Ten small mounts per cabinet join two plastic side panels to the metal frame; 1,500 are needed a year.

- Each fills the 11 mm between the panel's flat inner face, which is ABS, and the frame plate.
- It is fixed to the panel for good. Nothing may show outside.
- An M4 screw comes from inside the cabinet through a 4.5 mm hole in the frame and reaches 6 mm beyond it. Technicians will undo it repeatedly.
- The narrowest flat strip on the panel is 32 mm wide.
- A panel with its window weighs about 4 kg. If someone pulls at its edge, one mount may have to take 100 N straight off the panel.
- Indoors, 10 to 35 °C.

The joint to the panel decides the material. ABS on ABS can be bonded with solvent or adhesive and grows with the panel, so the mount is turned and parted from ABS rod.

It is a plain cylinder, 11 mm long to fill the gap and 22 mm across, which leaves 5 mm each side on the narrowest strip. The bonded ring is π/4 x (22² - 5.6²) = 356 mm², so a 100 N pull puts 0.28 MPa on the bond.

A thread cut in ABS would wear out with repeated service. The bore therefore takes a brass M4 insert, 8 mm long and melted in from the frame's end, where the screw's 6 mm all engage. The bore runs right through, so one drilling does for every piece.

The bore is 5.6 mm, the hole that the usual M4 insert needs. A 5 mm bore would be 0.6 mm too small: in it the insert starts askew and squeezes out molten ABS, which can set proud of the end that must lie flat on the frame.

The model, in FreeCAD:

```python
"""Panel boss."""

import FreeCAD as App
import Part
from FreeCAD import Vector

WIDTH = 870
PANEL_WALL = 4
BOSS_D = 22
FRAME_X = 410
FRAME_T = 10

BOSS_L = WIDTH / 2 - PANEL_WALL - FRAME_X - FRAME_T


def make_panel_boss():
    base = Vector(0, 0, -BOSS_L)
    boss = Part.makeCylinder(BOSS_D / 2, BOSS_L, base)
    return boss.cut(Part.makeCylinder(5.6 / 2, BOSS_L, base))  # for an M4 heat-set insert


result = make_panel_boss()
Part.show(result)
```
